Two of these hold the washing head of a plate washer under its arm. Staff take the head off by hand to clean it, so no tools, and wet fingers have to manage.

The arm is 6 mm thick and 19 mm wide, with 4.2 mm holes on its centreline. Below it, the head has M4 brass inserts, 6 mm long and flush with its top, in holes 7 mm deep. Dowels take the side loads. The screws only keep the head, under 0.1 kg, tight against the arm while it moves and its hoses tug. When the arm is fully up, a clear cover is 10 mm above it. Buffer gets everywhere. That makes 800 a year.

The cover leaves 10 mm, so the head of the screw is 6.5 mm high in all and clears it by 3.5 mm. Its grip is 10 mm across, which fits the 19 mm arm with 4.5 mm to spare on each side. Below the grip is a collar 8.4 mm across and 1.5 mm high. It bears on the arm and keeps the fingers off its surface.

The M4 thread is 11 mm long: 6 mm through the arm and 5 mm into the insert, which stops short of the bottom of the hole. A relief under the collar lets it seat flat.

On a knurled grip, fingers manage about 0.2 N m. With the usual friction that clamps with 0.2 / (0.2 x 0.004) = 250 N, far more than the head's weight and a tug on its hoses.

A smooth grip is not enough. Wet fingers that pinch it with 40 N, at a friction of 0.15, turn it with only 0.15 x 40 x 0.01 = 0.06 N m, too little to undo a screw that was done up with 0.2 N m. So the grip has a straight knurl of 0.8 mm pitch all round, 0.35 mm deep and 10 mm across its tips. Its ridges press into the skin and hold, even wet, as if the friction were about 0.5: 0.5 x 40 x 0.01 = 0.2 N m. Undoing takes less, since the thread's slope then helps: 0.2 - 250 x 0.0007 / 3.14 = 0.14 N m.

Stainless 303, turned from bar, needs no plating, but salty buffer left to dry on it can pit it.

The model, in CadQuery:

```python
"""Thumbscrew."""

import math

import cadquery as cq

PITCH = {2.5: 0.45, 3: 0.5, 4: 0.7, 5: 0.8, 6: 1.0}
THUMBSCREW_HEAD = (10, 6.5)
THUMBSCREW_LENGTH = 11
KNURL = (39, 0.5)  # grooves, at a pitch of 0.8, and the side of the square whose corner cuts them 0.35 deep


def stud_profile(d, length, relief=1.4):
    """A thread below z = 0 with its chamfer, and a relief under the shoulder."""
    root = d / 2 - 0.7 * PITCH[d]
    return [(0, -length), (root, -length), (d / 2, -length + d / 2 - root), (d / 2, -relief), (root, -relief), (root, 0)]


def head_profile(d, z, height, edge=0.5):
    return [(d / 2, z), (d / 2, z + height - edge), (d / 2 - edge, z + height), (0, z + height)]


THUMBSCREW_PROFILE = [*stud_profile(4, THUMBSCREW_LENGTH), (THUMBSCREW_HEAD[0] / 2 - 0.8, 0), (THUMBSCREW_HEAD[0] / 2 - 0.8, 1.5), *head_profile(THUMBSCREW_HEAD[0], 1.5, THUMBSCREW_HEAD[1] - 1.5)]

part = cq.Workplane("XZ").polyline(THUMBSCREW_PROFILE).close().revolve(360, (0, 0), (0, 1))

# straight knurl; the collar is too small to be cut
grooves = (
    cq.Workplane("XY")
    .polarArray(THUMBSCREW_HEAD[0] / 2, 0, 360, KNURL[0])
    .polygon(4, KNURL[1] * math.sqrt(2))
    .extrude(THUMBSCREW_HEAD[1])
)

result = part.cut(grooves)
```
